Grinding tape is peeled off a wafer that lies, inside a ring frame, on a heated chuck. This table holds chuck and frame. Datum: the middle of its top face; x across the lane, y along it.

- Chuck: 330 mm across, 34.5 high, its face level with the table's. It has three M5 threads on a 270 mm circle, from 0°. Its leads need a 30 mm way at the middle.
- Frame: 350 mm bore, 380 over flats, 400 outside. It lies on a tape disc of 370 mm and is held by vacuum at 0.08 MPa against a 20 N pull.
- Support: three posts, 40 mm across, on a 190 mm circle from 0°, topped at −49.5 mm. M5 screws come up through them and reach 12.5 mm further.
- Room: x −212 to 201. A pillar fills the corner beyond x 185, y −193. The peel head passes below −59 mm; at the end of its stroke one cheek stands at y 200, x −181 to −169, and rises past the table's end.
- Chuck at up to 80 °C; clean room.
- 20 a year.

Chuck and frame must lie level, so one block carries both. I mill it from tooling plate of 6061-T651, 394 x 400 x 49.5 mm, and anodise it. The pocket removes more than a third of the block, and stress-relieved plate stays flat through that.

- **Pocket.** It is 331 mm across and 34.5 deep, which brings the chuck's face level with the top. The 15 mm floor has three 5.5 mm holes for the chuck's screws, the 30 mm way for its leads and three M5 threads for the posts. The width is for a hot chuck: the chuck's rim is phenolic laminate, and at 80 °C in a table that is still cold it can grow by up to 330 x 0.000025 x 60 = 0.5 mm. A pocket of 330.2 mm, with 0.2 mm of play, would be 0.3 mm too tight; this one has 1 mm of play, and 0.5 mm is left when the rim is hot.
- **Vacuum groove.** It runs from radius 176 to 181 mm, 1 mm deep, with an M5 port below. The tape disc reaches 185, so it covers the groove and seals 4 mm beyond it. The hold is π x (181² − 176²) x 0.08 = 450 N against 20.
- **Outline.** The width leaves 4 mm to the nearer limit and still supports the frame's flats. Corners of 60 mm radius clear the pillar and, by 8 mm, the peel head's cheek; a square corner would hit the one and touch the other.

The model, in OpenSCAD:

```openscad
// Peel table. The origin is the low corner of the block's underside, before rounding;
// the middle of the top face lies at (197, 200, 49.5).

$fn = 96;

CLEARANCE = 5.5;
PORT_THREAD = 5;
PORT_DEPTH = 5;
CHUCK_RING_D = 330;
CHUCK_H = 34.5;
CHUCK_BOLTS = 270;
CHUCK_FLOOR = 15;
PEDESTAL_BOLTS = 190;
PEEL_TABLE = [394, 400, CHUCK_H + CHUCK_FLOOR];
PEEL_TABLE_SCREW_D = 5;
PEEL_GROOVE_R = 178.5;
PEEL_GROOVE_W = 5;
eps = 0.01;

// A block whose edges along z are rounded.
module rounded(size, r) {
    linear_extrude(size.z)
        offset(r = r)
            square([size.x - 2 * r, size.y - 2 * r], center = true);
}

// Holes through the floor, evenly spaced on a bolt circle.
module floor_holes(bolts, count, d) {
    for (k = [0 : count - 1])
        rotate([0, 0, 360 * k / count])
            translate([bolts / 2, 0, -eps])
                cylinder(d = d, h = CHUCK_FLOOR + 2 * eps);
}

// A vacuum groove under the ring frame, and its port from below.
module frame_seat(r, width) {
    translate([0, 0, PEEL_TABLE.z - 1])
        rotate_extrude($fn = 360)
            translate([r - width / 2, 0])
                square([width, 1 + eps]);
    translate([0, -r, -eps]) {
        cylinder(d = 4.2, h = PEEL_TABLE.z + 2 * eps);
        cylinder(d = PORT_THREAD, h = 2 * PORT_DEPTH + eps);
    }
}

module peel_table() {
    difference() {
        rounded(PEEL_TABLE, 60);
        translate([0, 0, CHUCK_FLOOR])
            cylinder(d = CHUCK_RING_D + 1, h = CHUCK_H + eps, $fn = 360);  // the chuck's rim grows by up to 0.5 when hot
        translate([0, 0, -eps])
            cylinder(d = 30, h = CHUCK_FLOOR + 2 * eps);
        floor_holes(CHUCK_BOLTS, 3, CLEARANCE);
        floor_holes(PEDESTAL_BOLTS, 3, PEEL_TABLE_SCREW_D);
        frame_seat(PEEL_GROOVE_R, PEEL_GROOVE_W);
    }
}

translate([PEEL_TABLE.x / 2, PEEL_TABLE.y / 2, 0])
    peel_table();
```
